When a robot's swivel is set to zero, a jig on the turning part guides a 6 mm pin into this plate on the fixed base. Take a point on the base's milled upright seat, 20 mm above its lower edge, as datum, with x level and z up. The pin enters square to the seat at x 0, z +7 and needs at least 9 mm of guidance. The seat has M5 threads at x ±17, z +6 and at x ±11, z −12. It is flat for 27 mm to each side, from z −20 to +22, and the turning skirt passes at z +25. A stop finger under the skirt hangs down to z +15 and sweeps past at 119 mm and more from the swivel's axis, which lies 104 mm behind the seat. Loads are those of a hand. The plate sits in a dusty welding cell, and 400 are wanted yearly.

Only the pin hole needs accuracy, so the outline is laser-cut from 10 mm S235 plate and the holes are drilled afterwards. The pin hole is reamed to 6 mm right through, which gives the pin 10 mm of guidance. Four 5.5 mm clearance holes leave the screws some play, so the plate can be set to the jig before they are tightened.

It measures 50 x 41 mm and ends at z +22, 3 mm below the moving skirt. Its outer corner lies 116.7 mm from the swivel's axis, which leaves 2.3 mm to the stop finger, and the screws' heads stay over 4 mm below that finger. The lower edge at z −19 stays on the milled seat. One upper corner is stepped down by 7 mm. Paint keeps off rust, with the reamed hole left bare.

CAD program (build123d, mm):

```python
"""Origin plate, drawn where it sits on the base: the brief's datum is at (0, -104, 172), x and z run as in the brief, and the plate's thickness runs toward -y."""

import math
from dataclasses import dataclass
from build123d import *

X, Y, Z = Vector(1, 0, 0), Vector(0, 1, 0), Vector(0, 0, 1)
PITCH = {3: 0.5, 4: 0.7, 5: 0.8, 6: 1, 8: 1.25, 12: 1.5, 16: 1.5, 20: 1.5}
CLEAR = {3: 3.4, 4: 4.5, 5: 5.5, 6: 6.6, 8: 9, 12: 14}


def on(at, out, along=None):
    """The plane through a point that looks along out."""
    out = Vector(out).normalized()
    along = Vector(along) if along else (Y if abs(out.X) > 0.999 else X)
    return Plane(Vector(at), x_dir=along - out * along.dot(out), z_dir=out)


def moved(points, by):
    return [Vector(p) + by for p in points]


def outline(points, plane=Plane.XY):
    """A closed sketch through points; a third number is the radius of that corner."""
    with BuildSketch(plane) as sketch:
        with BuildLine():
            Polyline(*[p[:2] for p in points], close=True)
        make_face()
        for p in points:
            if len(p) > 2:
                fillet(sketch.vertices().sort_by_distance((*p[:2], 0))[0], p[2])
    return sketch.sketch


def spun(points, at=(0, 0, 0), out=Z):
    """A solid of revolution about any axis, from (radius, height, corner radius) points."""
    plane = on(at, out)
    return Solid.revolve(outline(points, Plane(plane.origin, plane.x_dir, -plane.y_dir)).face(), 360, Axis(plane.origin, plane.z_dir))


@dataclass
class Hole:
    """Drilled, tapped or reamed from the face at each point; out is the side that the tool comes from."""
    note: str
    kind: str
    d: float
    depth: float
    out: Vector
    at: list
    over: float = 0.5

    @property
    def drill(self):
        return {"drill": self.d, "tap": round(self.d - PITCH.get(self.d, 0), 1), "ream": self.d - 0.2}[self.kind]

    @property
    def drill_depth(self):
        return self.depth + {"drill": 0, "tap": 2 * PITCH.get(self.d, 0), "ream": 1}[self.kind]

    @property
    def point(self):
        return self.drill / 2 / math.tan(math.radians(59))

    def solids(self):
        wide = [(self.d / 2, self.over), (self.d / 2, -self.depth)]
        narrow = [(self.drill / 2, -self.depth), (self.drill / 2, -self.drill_depth)] * (self.kind != "drill")
        tool = spun([(0, self.over), *wide, *narrow, (0, -self.drill_depth - self.point)])
        return [tool.moved(on(p, self.out).location) for p in self.at]


def drilled(note, d, depth, out, at, over=0.5):
    return Hole(note, "drill", d, depth, out, at, over)


def reamed(note, d, depth, out, at, over=0.5):
    return Hole(note, "ream", d, depth, out, at, over)


def machine(features):
    """Cuts the features from the part that is being built."""
    for holes in (False, True):
        if tools := [solid for feature in features if isinstance(feature, Hole) == holes for solid in feature.solids()]:
            add(tools, mode=Mode.SUBTRACT)


ORIGIN_SEAT = on((0, -104, 172), -Y)
ORIGIN_BOLTS = [ORIGIN_SEAT.from_local_coords(p) for p in ((-17, 6), (17, 6), (-11, -12), (11, -12))]
ORIGIN_T = 10
ORIGIN_CUTS = [drilled("screws", CLEAR[5], ORIGIN_T + 1, -Y, moved(ORIGIN_BOLTS, -Y * ORIGIN_T)),
               reamed("origin pin", 6, ORIGIN_T + 1, -Y, [ORIGIN_SEAT.from_local_coords((0, 7, ORIGIN_T))])]

with BuildPart() as plate:
    extrude(outline([(-25, -19, 4), (25, -19, 4), (25, 22, 2), (-12, 22, 1), (-12, 15, 2), (-25, 15, 2)], ORIGIN_SEAT), ORIGIN_T, dir=-Y)
    machine(ORIGIN_CUTS)

result = plate.part
```
